- Function: carry condensing R134a through a finned block twice, out and back, in a laboratory cooling unit.
- The two passes lie 25 mm apart. Both go through collars of 8.0 mm bore and through 8.1 mm holes in two steel walls, whose outer faces are 120 mm apart. The part goes in from the right.
- Datum: those outer wall faces. A cabinet panel stands 19 mm beyond the right one and another 37 mm beyond the left one.
- On the left, each pass joins a copper tube of 6.35 mm outside diameter with a lap of 6 mm. These joints are made with the block in place and must stay tight for life. The joining tubes need 20 mm beyond the mouths.
- Pressure: 18 bar at most.
- Three per unit, 6,000 a year.

Two passes through the fins need a turn at one end. Bending both from one tube puts no joint on the right, where only 19 mm is free.

- **Tube:** copper, 8 × 0.8 mm. It conducts well, can be expanded tightly into the fins and brazes easily.
- **Fit in the fins:** not met as drawn. In collars of 8.0 mm, the 8.0 mm tube has no gap to slide through. The fin block's designer is therefore asked to open them to 8.1 mm, like the walls' holes, which gives 0.05 mm a side. The tube is then expanded from its mouths, and these are squeezed to their 6.5 mm on a pin afterwards.
- **Bend:** the 25 mm spacing sets a radius of 12.5 mm. The crown stands 17 mm out from the wall, 2 mm short of the panel.
- **Strength:** bending thins the outer wall to about 0.6 mm. At 18 bar the hoop stress there is 1.8 × 6.4 / (2 × 0.6) = 9.6 MPa, low even for annealed copper.
- **Mouths:** each end is sized to 6.5 mm over 6 mm, which leaves 0.075 mm a side round the joining tube for the braze to creep in. No separate sleeve is needed.
- **Reach:** the mouths stand 15 mm off the left wall, so that a torch can get round them.

The part in FreeCAD (millimetres):

```python
"""Hairpin.

x = 0 lies between the walls, 51 from the left one's outer face and 69 from the right one's; z = 0 is the lower pass's axis.
"""

import FreeCAD as App
import Part
from FreeCAD import Vector

BIG_TUBE = 8  # slides through the walls' 8.1, and through the collars once these are opened from 8.0 to 8.1; is then expanded into both
TUBE_WALL = 0.8
TUBE_R = 12.5
SOCKET_D, LAP = 6.5, 6  # the big tube's ends are sized to take the small one, with a gap for the braze
HAIRPIN_X, BEND_X = 66, 82  # the mouths stand 15 off the left wall, for the torch


def rod(d):
    """Two straights joined by a half-turn bend."""
    bend_start = BEND_X - TUBE_R
    length = HAIRPIN_X + bend_start
    lower = Part.makeCylinder(d / 2, length, Vector(-HAIRPIN_X, 0, 0), Vector(1, 0, 0))
    upper = Part.makeCylinder(d / 2, length, Vector(bend_start, 0, 2 * TUBE_R), Vector(-1, 0, 0))
    disc = Part.Face(Part.Wire(Part.makeCircle(d / 2, Vector(bend_start, 0, 0), Vector(1, 0, 0))))
    bend = disc.revolve(Vector(bend_start, 0, TUBE_R), Vector(0, -1, 0), 180)
    return lower.multiFuse([bend, upper]).removeSplitter()


def tube(d, wall):
    return rod(d).cut(rod(d - 2 * wall))


def socketed(d, wall):
    """A big tube with a socket in each end."""
    sized = tube(d, wall)
    for z in (0, 2 * TUBE_R):
        sized = sized.cut(Part.makeCylinder(SOCKET_D / 2, LAP, Vector(-HAIRPIN_X, 0, z), Vector(1, 0, 0)))
    return sized.removeSplitter()


result = socketed(BIG_TUBE, TUBE_WALL)
Part.show(result)
```
